- Carries an electrical junction box inside the upper arm of a lifting trolley.
- Datum: centre line of the front cross tube, X rearward; width measured from the arm's middle.
- Supports: two steel cross tubes, 30 × 30 mm with 4 mm corner radii, at X 0 and X 190, with their tops level.
- Box: 90 × 90 mm, centred at X 140. Its mounting strip is 24 mm long and 122 mm wide, with two M5 screws 108 mm apart across the arm.
- Cables enter at front and rear; most of the bending room is wanted in front.
- The arm's side tubes leave 280 mm of free width.
- Load: 0.3 kg of box, its cables, and 200 N from a fitter's hand.
- Dust, no rain. 40 a year.

A flat plate across both tubes is enough, laser-cut from 3 mm S355 and welded down.

It is 206 mm long, which takes it 8 mm past each tube's centre line. The flat of a tube reaches 11 mm from its centre, so 3 mm stays free at each end for the weld.

The 130 mm width supports the whole 122 mm mounting strip and leaves 11 mm from each screw's centre to the edge. It also stays well clear of the side tubes, so hands and cables pass on both sides. Sharp laser-cut edges would cut both, so they are broken by 0.3 mm all round, top and bottom, before the plate is welded in. This is hand work with a deburring tool, and the model gives it as a note, not as a shape.

With 200 N at mid-span, the bending moment is 200 × 190 / 4 = 9.5 N m, or about 50 MPa. No folded edge is needed.

The two 5.5 mm holes sit off the plate's middle, at the box's own centre, which keeps the longer free length in front for cables.

The model, in build123d:

```python
"""Shelf.

The origin is the box's centre, at X 140 from the front tube, on the tubes' tops; X runs rearward and Z up.
SHELF_RUNGS and JUNCTION_X are measured from the pivot at the arm's rear end, so only their differences count here.
"""

import math
from build123d import *

def polar(radius, angle, centre=(0, 0)):
    return centre[0] + radius * math.cos(math.radians(angle)), centre[1] + radius * math.sin(math.radians(angle))


def heading(a, b):
    return math.degrees(math.atan2(b[1] - a[1], b[0] - a[0]))


def pair(apart):
    return [(0, way * apart / 2) for way in (-1, 1)]


CLEAR = {3: 3.4, 4: 4.5, 5: 5.5, 6: 6.6, 8: 9}
DECK_T = 3
SHELF_RUNGS = (-1180, -990)
SHELF_W = 130
JUNCTION_X = -1040
JUNCTION_SCREWS = 108
EDGE_BREAK = 0.3  # on the cut edges all round, top and bottom, before welding; the plate is drawn without it


def outline(*corners):
    """A face round corners (x, y) and circles (x, y, radius), taken anticlockwise."""
    spots = [(c[:2], c[2] if len(c) > 2 else 0) for c in corners]
    pairs = list(zip(spots, spots[1:] + spots[:1]))
    normals = [heading(a, b) - math.degrees(math.acos((ra - rb) / math.dist(a, b))) for (a, ra), (b, rb) in pairs]
    edges = []
    for k, ((a, ra), (b, rb)) in enumerate(pairs):
        before, after = normals[k - 1], normals[k]
        if ra:
            edges.append(Edge.make_three_point_arc(*(polar(ra, way, a) for way in (before, before + (after - before) % 360 / 2, after))))
        edges.append(Edge.make_line(polar(ra, after, a), polar(rb, after, b)))
    return Face(Wire(edges))


def plate(thick, shape, holes=(), windows=()):
    """A flat plate on z = 0; holes are (diameter, places), windows are faces."""
    with BuildPart() as part:
        with BuildSketch():
            add(shape)
            for window in windows:
                add(window, mode=Mode.SUBTRACT)
            for d, places in holes:
                with Locations(*places):
                    Circle(d / 2, mode=Mode.SUBTRACT)
        extrude(amount=thick, dir=(0, 0, 1))
    return part.part


def rounded(width, height, radius, centre=(0, 0)):
    x, y = width / 2 - radius, height / 2 - radius
    return outline(*((centre[0] + i * x, centre[1] + j * y, radius) for i, j in ((-1, -1), (1, -1), (1, 1), (-1, 1))))


front, rear = SHELF_RUNGS[0] - 8, SHELF_RUNGS[1] + 8

result = plate(DECK_T, rounded(rear - front, SHELF_W, 5, ((front + rear) / 2 - JUNCTION_X, 0)), [(CLEAR[5], pair(JUNCTION_SCREWS))])
```
